A hose boom swings level on top of a washing robot. We need the joint between its upright spindle and the boom tube.

Datum: the spindle's axis, at the joint's underside. The swivel below meets it there with the 26 mm flange of a plain bush. The spindle is 17.94 mm in diameter and ends 34 mm up. A pipe fitting screws into its top, so the upper 8 mm is threaded inside and must not be squeezed.

The boom is a square aluminium tube, 25 mm with 2 mm walls. Its centre line is 16 mm up, and it starts 14 mm from the axis. Its lower wall has a 6.6 mm hole at 28 mm, for an M6 screw that also serves as the swing stop, and a 4.5 mm hole at 44 mm.

The hose can load the boom's tip with 65 N downward, 665 mm out. Sun and spray. 200 a year.

65 N at 665 mm is 43 N m, and it has to pass from a thin tube into a round spindle. Welding the tube to a collar would soften it where it is loaded most, so I put a solid plug inside it.

The piece is milled from 6061. A 28 mm boss, 34 mm high, takes the spindle in an 18 mm bore over its whole length. The plug is 20.7 mm square, which leaves 0.3 mm in the tube, and reaches 54 mm from the axis, so 40 mm of it lies in the tube. Corners of 5.5 mm radius join plug and boss and end before the tube starts.

The weakest place is the M6 thread at 28 mm. There 65 x 0.637 = 41 N m acts on 14.7 x 20.7 mm, about 39 MPa. An M4 thread at 44 mm holds the tube.

An M4 set screw grips the spindle 23 mm up, below the pipe thread.

CAD program (FreeCAD, mm):

```python
"""Boom hub."""

import FreeCAD as App
import Part
from FreeCAD import Vector
from math import sqrt

EDGE = 0.5  # lead-in on turned ends and seats
UNION_TOP = 234
SPINDLE_D = 18
BOOM_HUB_Z = UNION_TOP + 1
BOOM_HUB_D = 28
BOOM_HUB_H = 34
BOOM_SET_Z = 258
TUBE = 25
TUBE_WALL = 2
BOOM_Z = 251
BOOM_PLUG = 54
BOOM_BOLT = 44
PEG_R = 28  # from the axis to the M6 screw, whose head under the boom is the swing stop

PLUG_SIZE, PLUG_Z = TUBE - 2 * TUBE_WALL - 0.3, BOOM_Z - BOOM_HUB_Z


def boom_plug_outline(radius=5.5):
    """The hub's circle and the plug joined to one face, with its sharp corners rounded."""
    hub_r, half = BOOM_HUB_D / 2, PLUG_SIZE / 2

    # Rounding between the hub and the side of the plug
    centre = Vector(sqrt((hub_r + radius) ** 2 - (half + radius) ** 2), half + radius, 0)
    on_hub = centre * (hub_r / (hub_r + radius))
    on_side = Vector(centre.x, half, 0)
    middle = centre + ((on_hub - centre) + (on_side - centre)).normalize() * radius

    # Rounding at the end of the plug
    end_start = Vector(BOOM_PLUG - radius, half, 0)
    end_middle = Vector(BOOM_PLUG - radius + radius / sqrt(2), half - radius + radius / sqrt(2), 0)
    end_stop = Vector(BOOM_PLUG, half - radius, 0)

    def across(p):
        return Vector(p.x, -p.y, 0)

    curves = [
        Part.Arc(across(on_hub), Vector(-hub_r, 0, 0), on_hub),
        Part.Arc(on_hub, middle, on_side),
        Part.LineSegment(on_side, end_start),
        Part.Arc(end_start, end_middle, end_stop),
        Part.LineSegment(end_stop, across(end_stop)),
        Part.Arc(across(end_stop), across(end_middle), across(end_start)),
        Part.LineSegment(across(end_start), across(on_side)),
        Part.Arc(across(on_side), across(middle), across(on_hub)),
    ]
    return Part.Face(Part.Wire([curve.toShape() for curve in curves]))


hub = Part.makeCylinder(BOOM_HUB_D / 2, BOOM_HUB_H)
plug = boom_plug_outline().extrude(Vector(0, 0, PLUG_SIZE))
plug.translate(Vector(0, 0, PLUG_Z - PLUG_SIZE / 2))
hub = hub.fuse(plug)

hub = hub.cut(Part.makeCylinder(SPINDLE_D / 2, BOOM_HUB_H))
hub = hub.cut(Part.makeCone(SPINDLE_D / 2 + EDGE, SPINDLE_D / 2 - 1, 1 + EDGE))
hub = hub.cut(Part.makeCylinder(6 / 2, BOOM_HUB_H, Vector(PEG_R, 0, 0)))
hub = hub.cut(Part.makeCylinder(4 / 2, BOOM_HUB_H, Vector(BOOM_BOLT, 0, 0)))
hub = hub.cut(Part.makeCylinder(4 / 2, BOOM_HUB_D, Vector(0, 0, BOOM_SET_Z - BOOM_HUB_Z), Vector(0, 1, 0)))

result = hub
Part.show(result)
```
